At the front of a robot's arm, a hollow shaft drives a belt that bends the wrist. A thinner rod runs on through its middle and needs support just there.

- Datum: the hollow shaft's front end. It is 15 mm outside, with a 2 × 2 × 10 mm key centred 10 mm behind the end.
- The belt is AT5, 5 mm wide. Its middle lies 3.75 mm ahead of the datum. It drives a 24-tooth wheel at the same speed, and makes a quarter twist soon after leaving this one.
- The rod is 8 mm thick and turns separately, in an 8 × 16 × 5 mm ball bearing that this part must hold.
- Another pulley begins 10 mm ahead of the datum. A wall stands about 22 mm behind it.
- Torque: 1.4 Nm at peak, reversing (107 Nm at the wrist, through a 100:1 reducer that loses about a quarter).
- 1,500 a year.

Only 10 mm are free ahead of the shaft, and both belt and bearing must go there. I put the bearing inside the toothed rim. Its 16 mm seat lies well within the 37 mm wheel, so the rod is held almost in the belt's own plane.

From the front the bore is 16 mm for the bearing, then 13 mm for a 2 mm rib, then 15 mm for the shaft. The rib stops both parts and sets the belt line. The bearing's seat is bored 0.02 mm over size, and retaining compound holds the bearing in it.

There are 24 teeth for equal speed, on a face 6.5 mm wide. The twist pulls the belt sideways, so it is flanged on both sides. The rear flange is turned on; the front one is pressed onto a 28 mm spigot once the teeth are milled. That end stays 1 mm off the next pulley.

The belt pulls with only 1,400 / 19.1 = 73 N. At the shaft's surface that makes 1,400 / 7.5 = 187 N on the small key. Beside the set screw's hole, 4.5 × 0.8 mm of the key's flank bears in the hub, at 52 MPa, which steel takes. The M4 set screw on the key holds the wheel in place. Free-cutting steel suits the turning, milling and broaching.

CAD program (build123d, mm):

```python
"""A5 wrist pulley. Its teeth begin at z = 0 and z runs backward, so the hollow shaft's front end, the datum, lies at z = 7."""

import math
from typing import NamedTuple
from build123d import *

class Bores(NamedTuple):
    """Like holes, sunk from a face that looks toward side. Spots are (y, z), (x, z) or (x, y)."""
    side: str
    face: float
    spots: list
    d: float
    depth: float
    kind: str = "drilled"  # drilled (through), tapped, tapped through, reamed, milled, or seat (bored, with a lead-in)
    fine: float = 0  # a thread's pitch, where it is finer than the usual one


class Key(NamedTuple):
    """DIN 6885 A, with the depths of its seat in the shaft and of its way in the hub."""
    width: float
    height: float
    length: float
    seat: float
    way: float


class Motor(NamedTuple):
    square: float
    length: float
    pilot: float
    spigot: float
    circle: float
    screw: float
    flange: float
    shaft: float
    shaft_length: float
    key: Key
    cap: list  # steps of the resolver cover: diameter, height


class Belt(NamedTuple):
    """A toothed belt's width, and its pulleys with their grooves."""
    width: float
    teeth: int
    face: float
    pitch_line: float
    depth: float
    floor: float
    flare: float
    root_r: float
    tip_r: float
    spigot: tuple  # for a pulley's second flange: diameter, length


def polar(r, angle, centre=(0, 0)):
    return centre[0] + r * math.cos(math.radians(angle)), centre[1] + r * math.sin(math.radians(angle))


def mirrored(half):
    return half + [(u, -v, *r) for u, v, *r in half[::-1]]


PITCH = {3: 0.5, 4: 0.7, 5: 0.8, 6: 1, 8: 1.25, 10: 1.5, 12: 1.75, 16: 1.5, 20: 1.5, 25: 1.5, 32: 1.5}
LEAD_IN = 0.5
SLIP = 0.02
WRIST_KEY = Key(5, 5, 20, 3, 2.3)
SMALL_KEY = Key(2, 2, 10, 1.2, 1)
WRIST_MOTOR = Motor(72, 165, 60, 2.5, 75, 5, 9, 14, 30, WRIST_KEY, [(56, 10)])
WRIST_BELT = Belt(5, 24, 6.5, 0.61, 1.2, 2.7, 25, 0.8, 0.6, (28, 2))
BELT_PITCH = 5
PULLEY_RIM = 1.5
PULLEY_LENGTH = 22
SET_SCREW_AT = 17
HUB_WALL = 7
A5_TUBE = (18, 9, 15)


def pulley_d(belt):
    return round(belt.teeth * BELT_PITCH / math.pi - 2 * belt.pitch_line, 2)


BEARINGS = {"688": (8, 16, 5), "698": (8, 19, 6), "608": (8, 22, 7), "6802": (15, 24, 5), "6805": (25, 37, 7)}  # all sealed (2RS); 6802 and 6805 have C3 clearance, for two tight rings
WAY = {"X": Vector(1, 0, 0), "Y": Vector(0, 1, 0), "Z": Vector(0, 0, 1)}


def sign(side):
    return -1 if side[0] == "-" else 1


def point(axis, at, spot=(0, 0)):
    u, v = spot
    return Vector({"X": (at, u, v), "Y": (u, at, v), "Z": (u, v, at)}[axis[-1]])


def on(side, at, spot=(0, 0), spin=0):
    """A place on a face, with its z toward side."""
    return Plane(point(side, at, spot), x_dir=WAY["Y" if side[-1] == "X" else "X"], z_dir=WAY[side[-1]] * sign(side)).location * Rot(0, 0, spin)


def cornered(corners):
    """The face inside corners (u, v) or (u, v, radius)."""
    face = Face(Wire.make_polygon([c[:2] for c in corners]))
    for c in corners:
        if len(c) > 2 and c[2]:
            face = face.fillet_2d(c[2], [face.vertices().sort_by_distance((*c[:2], 0))[0]])
    return face if face.normal_at().Z > 0 else -face


def block(x, y, z, mode=Mode.ADD):
    with Locations((sum(x) / 2, sum(y) / 2, sum(z) / 2)):
        Box(abs(x[1] - x[0]), abs(y[1] - y[0]), abs(z[1] - z[0]), mode=mode)


def turned(profile, place=Location(), mode=Mode.ADD):
    """A closed profile of (diameter, z) or (diameter, z, radius), revolved about the place's z."""
    face = place * (Plane.XZ * cornered([(p[0] / 2, *p[1:]) for p in profile]))
    revolve(face, Axis.Z.located(place), mode=mode)


def stepped(start, steps, lead=LEAD_IN):
    """The line of a shaft (or, with a negative lead, a bore) from start through steps (diameter, up to), chamfered at both ends."""
    line = [p for (d, z), z0 in zip(steps, [start] + [s[1] for s in steps]) for p in ((d, z0), (d, z))]
    (d0, z0), (d1, z1) = line[0], line[-1]
    return [(d0 - 2 * lead, z0), (d0, z0 + abs(lead)), *line[1:-1], (d1, z1 - abs(lead)), (d1 - 2 * lead, z1)]


def spindle(outside, inside=None):
    turned(outside + (inside[::-1] if inside else [(0, outside[-1][1]), (0, outside[0][1])]))


def sink(*patterns):
    """Holes. A tapped one has its core drilled three pitches deeper; a seat has its lead-in."""
    for b in patterns:
        profile = [(0, 0), (b.d, 0), (b.d, -b.depth), (0, -b.depth)]
        if b.kind == "seat":
            profile[1:2] = [(b.d + 2 * LEAD_IN, 0), (b.d, -LEAD_IN)]
        if b.kind in ("tapped", "reamed"):
            pitch = b.fine or PITCH.get(b.d)
            core, more = (b.d - pitch, 3 * pitch) if b.kind == "tapped" else (b.d - 0.25, 1)
            profile[-1:] = [(core, -b.depth), (core, -b.depth - more), (0, -b.depth - more - core * 0.18)]
        hole = Solid.revolve(Plane.XZ * cornered([(d / 2, z) for d, z in profile]), 360, Axis.Z)
        with Locations(*[on(b.side, b.face, spot) for spot in b.spots]):
            add(hole, mode=Mode.SUBTRACT)


def keyway(key, d, z0, z1):
    block((0, d / 2 + key.way), (-key.width / 2, key.width / 2), (z0, z1), Mode.SUBTRACT)


def groove_outline(belt):
    """One tooth gap, on +x: a flat floor, flared flanks, and radii at root and tip."""
    r, flare = pulley_d(belt) / 2, math.radians(belt.flare)
    root = (r - belt.depth, belt.floor / 2)
    along = root[0] * math.cos(flare) + root[1] * math.sin(flare)
    tip = polar(math.sqrt(along ** 2 + r ** 2 - math.hypot(*root) ** 2) - along, belt.flare, root)
    land = polar(belt.tip_r * math.tan(math.pi / 4 - flare / 2) + 0.1, 90 + math.degrees(math.atan2(tip[1], tip[0])), tip)
    return cornered(mirrored([(r + 3, land[1]), land, (*tip, belt.tip_r), (*root, belt.root_r)]))


def grooves(belt, z):
    groove = Solid.extrude(Pos(0, 0, z) * groove_outline(belt), (0, 0, belt.face))
    with PolarLocations(0, belt.teeth, 180 / belt.teeth):
        add(groove, mode=Mode.SUBTRACT)


def set_screw_hole(outside, bore, z):
    return Bores("+X", outside / 2, [(0, z)], 4, (outside - bore) / 2 + 1, "tapped through")


def pulley(belt, bore, nose=None, before=()):
    """A key drives it, and a set screw on the key keeps it in place. before: steps of the bore ahead of the shaft's end, which stops on them."""
    start, d = -nose[1] if nose else 0, pulley_d(belt)
    with BuildPart() as part:
        spindle(stepped(start, [*([(nose[0], 0)] if nose else []), (d, belt.face), (d + 5, belt.face + PULLEY_RIM), (bore + 2 * HUB_WALL, PULLEY_LENGTH)]),
                stepped(start, [*before, (bore, PULLEY_LENGTH)], -0.3))
        grooves(belt, 0)
        keyway(hub_key(bore), bore, start, PULLEY_LENGTH)
        sink(set_screw_hole(bore + 2 * HUB_WALL, bore, SET_SCREW_AT))
    return part.part


def hub_key(bore):
    """The tubes' thin walls take only the small key."""
    return WRIST_KEY if bore == WRIST_MOTOR.shaft else SMALL_KEY


TUBE_STOP = 7

_, seat, width = BEARINGS["688"]

result = pulley(WRIST_BELT, A5_TUBE[2], WRIST_BELT.spigot, [(seat + SLIP, width), (A5_TUBE[2] - 2, TUBE_STOP)])
```
